This plate closes the top of a six-rotor drone and ties its six arms together. Take the plate's centre as datum, nose towards -y.

- Arms lie at 0, 60, 120, 180, 240 and 300°. Each has M2.5 threads at radius 85 mm, 8 mm either side of its centreline, and at 104.5 mm, 11 mm either side. At full thrust each arm pushes about 27 N inwards.
- A GPS mast stands at (0, -70) on a 36 x 12 mm foot with M2.5 screws at x = ±13.5. It may take a 10 N knock 118 mm above the plate.
- The mast's lead, with a 9 x 3 mm plug, must pass down just behind the foot.
- Customers strap on boxes 30 or 60 mm wide with 20 mm straps.

Keep it light. It's used outdoors in dry weather, and we need 3,000 a year.

The plate has to join six arms, carry the mast and take straps, all in one flat piece. I rout it from 1.6 mm FR4, which needs no mould.

Six lobes reach 110.5 mm to cover the outer screws. Between them the outline draws in to 77.5 mm. All 26 screw holes are 2.8 mm, clear for M2.5.

Six windows between the arms save about 10 g, and the front one passes the lead. They end at 62.5 mm, which leaves a 15 mm strip for the 12 mm mast foot. A fore-and-aft knock puts 10 x 118 = 1.18 N m there, half to each side: 3 x 590 / (15 x 1.6²) = 46 MPa in twist. A 1 mm plate would see 118 MPa.

Eight slots, 22 or 23 mm long, take the straps, with 35 and 66 mm clear between the rows. Each lobe also has a 6 mm hole.

The part in build123d (millimetres):

```python
"""Top plate."""

import math
from build123d import *

ARM_ANGLES = (0, 60, 120, 180, 240, 300)     # the last two arms are red and mark the nose
PLATE_T = 1.6
LOBE_R, LOBE_HALF, LOBE_FLARE = 110.5, 14.5, 18.5
WAIST_R, WAIST_FILLET = 77.5, 24
WINDOW_IN, WINDOW_OUT = (47.5, 11), (62.5, 29)          # radius, half width
STRAP_SLOTS = ((20.5, 20, 23), (17, 35.5, 22))          # middle along, across, length
SLOT_W, SLOT_ANGLE = 5, 60
LOBE_HOLE_R, LOBE_HOLE_D = 97.5, 6
OUTER_SCREWS = ((104.5, 11), (104.5, -11))
INNER_SCREWS = ((85, 8), (85, -8))
M25_CLEAR = 2.8
MAST_Y = -70
MAST_SCREW_X = 13.5


def polar(r, angle):
    return r * math.cos(math.radians(angle)), r * math.sin(math.radians(angle))


def turned(point, angle):
    c, s = polar(1, angle)
    return point[0] * c - point[1] * s, point[0] * s + point[1] * c


def round_all(points):
    """The points of one arm, repeated on all six."""
    return [turned(p, a) for a in ARM_ANGLES for p in points]


def plate_outline():
    knee = (WAIST_R - LOBE_FLARE * math.sin(math.radians(30))) / math.cos(math.radians(30))
    with BuildSketch() as outline:
        Polygon(*round_all([(knee, -LOBE_FLARE), (LOBE_R, -LOBE_HALF), (LOBE_R, LOBE_HALF), (knee, LOBE_FLARE)]), align=None)
        fillet([v for v in outline.vertices() if Vector(v).length < LOBE_R], WAIST_FILLET)
        fillet([v for v in outline.vertices() if Vector(v).length > LOBE_R], 1.5)
    return outline.sketch


def top_plate_sketch():
    """Outline, windows and slots: all that the router cuts."""
    (r0, w0), (r1, w1) = WINDOW_IN, WINDOW_OUT
    with BuildSketch() as window:
        Polygon((r0, -w0), (r1, -w1), (r1, w1), (r0, w0), align=None)
        fillet(window.vertices().group_by(Axis.X)[0], 14)
        fillet(window.vertices().group_by(Axis.X)[-1], 3.5)
    with BuildSketch() as plate:
        add(plate_outline())
        with PolarLocations(0, 6, 30):
            add(window.sketch, mode=Mode.SUBTRACT)
        for along, across, length in STRAP_SLOTS:
            with Locations(Rot(0, 0, SLOT_ANGLE)):
                with GridLocations(2 * along, 2 * across, 2, 2):
                    RectangleRounded(length, SLOT_W, 1.5, mode=Mode.SUBTRACT)
    return plate.sketch


TOP_HOLES = [(M25_CLEAR, round_all(OUTER_SCREWS + INNER_SCREWS) + [(s * MAST_SCREW_X, MAST_Y) for s in (-1, 1)]),
             (LOBE_HOLE_D, round_all([(LOBE_HOLE_R, 0)]))]
sketch = top_plate_sketch()
thickness = PLATE_T
holes = TOP_HOLES

with BuildPart() as plate:
    extrude(sketch, thickness)
    for d, places in holes:
        with Locations(*places):
            Hole(d / 2)

result = plate.part
```
